- Turns two latch hooks together through 20° along one side of a tap-off box. 20,000 a year.
- Datum: shaft axis; y along it from the middle of the box, mm.
- Front: wall at y −113 to −111.5, bore 6.2, with a plate outside it to y −114.5, bore 6.6. Rear: wall at y 111.5 to 113, bore 3.5.
- Inside each wall lies a rubber ring 2.5 thick, bore 5.4 in front and 2.7 at the rear. Both must seal on a full round.
- Hooks: 2 thick, at y −78 and 104. Bore 6.08, with a flat 1.74 from the axis that faces the side wall. Either may load the shaft with 80 N.
- The side wall is 6.5 from the axis. An M40 locknut on it, at y 71.5, needs 5.8.
- The shaft goes in from the front, through hooks already in place.

Everything has to thread on from one end, so the shaft steps down toward the rear. It is 6 mm bar, turned from free-cutting steel, then milled and zinc-plated.

One flat, 1.7 mm from the axis, drives both hooks. It starts at the front hook's front face, and the full round ahead of it forms a shoulder against that hook. A flat running through the rear seal would leave a gap, so the last 5.1 mm is turned to 3.3 mm, which lies wholly inside the flat and is round again.

Just behind the front seal a groove, 5 mm across and 0.75 wide, takes a clip that keeps the shaft from sliding out.

Beside the M40 entry the flat is cut deeper, to 0.4 mm past the axis over 50 mm. With the hooks shut, the plain flat would leave the locknut 4.8 mm, and one 0.7 mm short of the axis would give it its 5.8. But the flat turns with the hooks: at 20° the lower edge of that one would stand 0.7 cos 20° + 2.92 sin 20° = 1.66 mm from the axis and leave only 4.8, 1 mm short, where a corner of the nut can reach. Cut past the axis, the edge stands 2.97 sin 20° − 0.4 cos 20° = 0.64 mm from it, which leaves 5.86 at 20°.

Bending is greatest at the front hook: 80 N x 34 x 190 / 224 mm = 2.3 N m, at most 165 MPa on 14 mm³. Beside the M40 entry, the flat cut past the axis leaves 3.7 mm³ for 80 N x 34 x 66 / 224 mm = 0.8 N m, so 220 MPa at most; drawn free-cutting bar yields at about 400.

The model, in FreeCAD:

```python
"""Hook shaft. z = 0 is its front end, at y -115.2 in the brief; z runs rearward, and the flats face -y."""

import FreeCAD as App
import Part
from FreeCAD import Vector

BOX_L = 226
BOX_T = 1.5
SIDE_KNOCKOUTS = ((-42, 23.5, 25.5), (-2, 23.5, 25.5), (30, 28, 32.5), (71.5, 30.5, 40.5))  # gland holes M25, M32, M40 in the side wall: y, height, diameter
PLATE_T = 1.5
SHAFT_D = 6
SHAFT_FLAT = 1.7
SHAFT_PROUD = 0.7
SHAFT_CHAMFER = 0.4
JOURNAL_D = 3.3
SHAFT_PLAY = 0.2
SEAL_T = 2.5
GROOVE_D, GROOVE_W = 5, 0.75  # for a clip DIN 6799
RELIEF, RELIEF_FLAT = (50, 10), -0.4  # past the axis: 5.8 of room for the M40 locknut, with the hooks open too
HOOK_T = 2
HOOK_Y = (-78, 104)


def slot(size, centre, depth):
    """A slot along z, cut from centre toward -y."""
    length, width = size
    r = width / 2
    h = length / 2 - r
    a, b, c, d = [centre + Vector(x, 0, z) for x, z in ((r, -h), (r, h), (-r, h), (-r, -h))]
    wire = Part.Wire([
        Part.LineSegment(a, b).toShape(),
        Part.Arc(b, centre + Vector(0, 0, h + r), c).toShape(),
        Part.LineSegment(c, d).toShape(),
        Part.Arc(d, centre - Vector(0, 0, h + r), a).toShape(),
    ])
    return Part.Face(wire).extrude(Vector(0, -depth, 0))


SHAFT_START = -BOX_L / 2 - PLATE_T - SHAFT_PROUD
CLIP_Y = -BOX_L / 2 + BOX_T + SEAL_T + SHAFT_PLAY
SHAFT_L, SHAFT_GROOVE, SHAFT_SHOULDER = [y - SHAFT_START for y in (BOX_L / 2 + SHAFT_PROUD, CLIP_Y, HOOK_Y[0] - HOOK_T / 2)]
SHAFT_RELIEF = SIDE_KNOCKOUTS[-1][0] - SHAFT_START
JOURNAL_L = SHAFT_PROUD + BOX_T + SEAL_T + 2 * SHAFT_PLAY

shaft = Part.makeCylinder(SHAFT_D / 2, SHAFT_L - JOURNAL_L)
shaft = shaft.fuse(Part.makeCylinder(JOURNAL_D / 2, SHAFT_L)).removeSplitter()
rims = sorted(shaft.Edges, key=lambda e: e.CenterOfMass.z)
shaft = shaft.makeChamfer(SHAFT_CHAMFER, [rims[0], rims[-1]])

groove = Part.makeCylinder(SHAFT_D, GROOVE_W, Vector(0, 0, SHAFT_GROOVE))
groove = groove.cut(Part.makeCylinder(GROOVE_D / 2, GROOVE_W, Vector(0, 0, SHAFT_GROOVE)))
shaft = shaft.cut(groove)

shaft = shaft.cut(Part.makeBox(SHAFT_D, SHAFT_D, SHAFT_L - SHAFT_SHOULDER, Vector(-SHAFT_D / 2, -SHAFT_FLAT - SHAFT_D, SHAFT_SHOULDER)))
shaft = shaft.cut(slot(RELIEF, Vector(0, -RELIEF_FLAT, SHAFT_RELIEF), SHAFT_D))

result = shaft.removeSplitter()
Part.show(result)
```
